We want a latch that hangs on a hinged hood, catches by itself when the hood falls shut, and is freed by a push-button in the hood's top.

Datum: the latch's pivot, a shoulder screw 10 mm across with a 12 mm long shoulder; y forward, z up. An identical screw at z = −155 may serve as a stop.

- With the hood shut, a fixed plate has its underside at z = −244. The latch comes down through an 18 mm wide notch in it, open to the rear, whose front edge is at y = −19; catch the plate there.
- The button's plunger has its tip at y = 71, z = 78 and a downward stroke of 16 mm. At rest it must stay clear, because it shifts and sags by a few millimetres.

A cow lifting at the hood's edge pulls the latch with 650 N. The barn is damp and dusty. 1,500 a year.

Dust and damp speak against a small spring, so weight does the work. The latch is one flat piece of 10 mm S235, laser-cut and zinc-plated. A heavy tail behind the pivot swings the nose forward under the plate.

The nose reaches 8 mm past the notch's edge and lies 2 mm below the plate. Its slanted underside pushes it aside as the hood comes down. The pull acts 15 mm behind the pivot, so lifting the hood draws the nose further in. The stem above it is 15 × 10 mm; 650 N with 14.5 mm of offset gives about 30 MPa.

In front, an arm ends in a pad at z = 70, 8 mm below the plunger. The next 4.5 mm of its stroke turns the latch by nearly 4° and draws the nose back about 16 mm, twice its bite.

A curved slot round the lower screw limits the swing to 4°. That also stops the plunger after about 12.5 mm; the last 3.5 mm of its stroke are a reserve for a hood that sits high. Slot and pivot hole are 10.4 mm wide, loose enough to move when dirty.

The model, in CadQuery:

```python
"""Hood latch, drawn flat: the pivot is the origin, x points forward and y up (the brief's y and z), and the thickness runs along z. Its tail's weight keeps the nose under the fixed plate; the push-button in the hood's top presses its pad down."""

import math
import cadquery as cq

PLATE = 10
LIGHT = 8
RING_Z = 640
RING_SKIM = 1
ROLLER_FLANGE = 11
ROLLER_Z = RING_Z + RING_SKIM - ROLLER_FLANGE
AXLE_FOOT_H = 6
CARRIER_TOP = ROLLER_Z - AXLE_FOOT_H
STAY_SLOT = 10.4
LATCH_AT, LATCH_STOP, LATCH_SWING, LATCH_BITE, LATCH_PLAY, LATCH_NOTCH = (-316, 860), 155, 4, 8, 2, (18, -335)  # notch: width, and the edge that is caught
LATCH_PAD = (88, 70)  # 8 under the release's plunger, so that the hood shifts and sags freely over it


def outline(corners):
    """A sketch through corners (x, y, radius)."""
    points = [c[:2] for c in corners]
    sketch = cq.Sketch().polygon(points + points[:1])
    for x, y, radius in corners:
        sketch = sketch.reset().vertices(cq.selectors.NearestToPointSelector((x, y, 0))).fillet(radius)
    return sketch.reset()


def arc_slot(radius, start, swing, width):
    """A round-ended slot along an arc about the origin, as a solid of the plate's thickness."""
    def at(r, angle, along=0):
        c, s = math.cos(math.radians(angle)), math.sin(math.radians(angle))
        return r * c - along * s, r * s + along * c

    half, middle, end = width / 2, start + swing / 2, start + swing
    return (
        cq.Workplane("XY")
        .moveTo(*at(radius + half, start))
        .threePointArc(at(radius + half, middle), at(radius + half, end))
        .threePointArc(at(radius, end, half), at(radius - half, end))
        .threePointArc(at(radius - half, middle), at(radius - half, start))
        .threePointArc(at(radius, start, -half), at(radius + half, start))
        .close()
        .extrude(PLATE)
    )


edge, catch = LATCH_NOTCH[1] - LATCH_AT[0], CARRIER_TOP - LIGHT - LATCH_PLAY - LATCH_AT[1]
tip, throat, short = edge + LATCH_BITE, edge - 3, math.degrees((STAY_SLOT - 10) / 2 / LATCH_STOP)
(reach, pad), slot = LATCH_PAD, arc_slot(LATCH_STOP, 270 + short, LATCH_SWING - 2 * short, STAY_SLOT)
latch = (
    cq.Workplane("XY")
    .placeSketch(outline([(reach, pad, 4), (reach - 36, pad, 10), (-14, 22, 20), (-85, -5, 10), (-85, -75, 10), (-15, -95, 20), (-15, -160, 30), (edge - 18, -195, 30), (edge - 18, catch + 3, 10),
                          (edge - 10, catch - 24, 1.5), (edge - 6, catch - 24, 1.5), (tip, catch - 3, 1), (tip, catch, 0.5), (throat, catch, 2), (throat, catch + 40, 10),
                          (24, -LATCH_STOP - 18, 15), (24, 0, 30), (reach, pad - 22, 6)]))
    .extrude(PLATE)
    .cut(cq.Workplane("XY").circle(STAY_SLOT / 2).extrude(PLATE))
    .cut(slot)
)

result = latch
```
